A slot 15 mm wide along the top of a gripper's housing gives access to an inner screw, and has to be closed against washdown water. The lid lies in a recess 120.2 x 34.2 mm with 4 mm corner radii, 0.6 mm deep. Under it a rubber cord 1.5 mm thick runs in a groove 1.1 mm deep, on a centre line of 108 x 20 mm. From the middle of the recess, M3 threads stand at x = ±14 and ±44 mm, y = ±13.5 mm. Purge air inside reaches 0.5 bar. We build 400 grippers a year, and the lid comes off for service.

This is a flat lid with holes, so it is laser-cut from 304 sheet, deburred and passivated. The stainless surface needs no coating that a screwdriver could chip.

At 120 x 34 mm it has 0.1 mm of room on each side of the recess. It lands on metal, so the groove depth and not the screw torque sets the squeeze of the cord. The sheet is 1 mm thick and stands 0.4 mm proud.

Purge air lifts it with 0.05 x 108 x 20 = 108 N, or 13.5 N at each of eight screws. The load that matters more is the cord pushing up between screws, which are up to 30 mm apart, and at the ends, which overhang the last screws by 16 mm. Whether 1 mm of sheet stays flat enough there is a matter for the leak test. The holes are 3.4 mm, which leaves the M3 screws room to find their threads.

CAD program (CadQuery, mm):

```python
"""Top plate."""

import cadquery as cq

SIDES = (1, -1)
PLATE_L, PLATE_W, PLATE_T, PLATE_R = 120, 34, 1, 4
PLATE_SCREW_X, PLATE_SCREW_Y, PLATE_HOLE = (-44, -14, 14, 44), 13.5, 3.4


def plate_screws():
    return [(x, j * PLATE_SCREW_Y) for x in PLATE_SCREW_X for j in SIDES]


plate = (
    cq.Workplane("XY")
    .rect(PLATE_L, PLATE_W)
    .extrude(PLATE_T)
    .edges("|Z")
    .fillet(PLATE_R)
    .cut(
        cq.Workplane("XY")
        .pushPoints(plate_screws())
        .circle(PLATE_HOLE / 2)
        .extrude(PLATE_T)
    )
)

result = plate
```
